A removable cover on a robot's elbow needs a seal against dust and coolant splash. The housing's rim is flat and 4 mm wide. From the joint's axis, the cover's edge is a rounded oval (superellipse, exponent 2.3) reaching x = ±70 mm and y = −100 to 68 mm. Feet in the cover rest on the metal and hold its edge 1 mm above the rim. The outermost foot comes within 3.7 mm of the cover's edge. The cover comes off for service and goes back on the same seal. We use 150 a year.

The gap is fixed at 1 mm by the cover's feet, so the seal only has to fill it with a steady, light pressure. Soft closed-cell foam 1.5 mm thick is squeezed by a third. That takes up the unevenness of a painted casting without bending the cover between its screws. Open-cell foam would soak the coolant through.

The band follows the cover's edge and is 3.5 mm wide: it stays on the 4 mm rim and just passes outside the feet, so no screw goes through it.

The foam is self-adhesive and stuck to the housing, so it stays in place when the cover is lifted. It is one closed ring without a joint, cut by laser from sheet. At this number a cutting die isn't worth buying.

CAD program (CadQuery, mm):

```python
"""Elbow gasket."""

import math
import cadquery as cq

GASKET = 1.5
GASKET_WIDE = 3.5
ELBOW_COVER_ROWS = [(54, -70, 70, -100, 68, 2.3), (61, -66, 66, -95, 64, 2.3), (68, -52, 52, -78, 46, 2.2), (72, -22, 22, -44, 12, 2)]


def oval(x0, x1, y0, y1, fullness):
    """A superellipse: 2 is an ellipse, 4 nearly square."""
    turns = [math.radians(a) for a in range(5, 360, 10)]
    ways = [(math.cos(t), math.sin(t)) for t in turns]
    reach = [(abs(c) ** fullness + abs(s) ** fullness) ** (-1 / fullness) for c, s in ways]
    return [((x0 + x1 + (x1 - x0) * r * c) / 2, (y0 + y1 + (y1 - y0) * r * s) / 2) for r, (c, s) in zip(reach, ways)]


_, x0, x1, y0, y1, fullness = ELBOW_COVER_ROWS[0]
outer = oval(x0, x1, y0, y1, fullness)
inner = oval(x0 + GASKET_WIDE, x1 - GASKET_WIDE, y0 + GASKET_WIDE, y1 - GASKET_WIDE, fullness)
parameters = list(range(len(outer) + 1))

result = (
    cq.Workplane("XY")
    .spline(outer, periodic=True, parameters=parameters, makeWire=True)
    .spline(inner, periodic=True, parameters=parameters, makeWire=True)
    .extrude(GASKET)
)
```
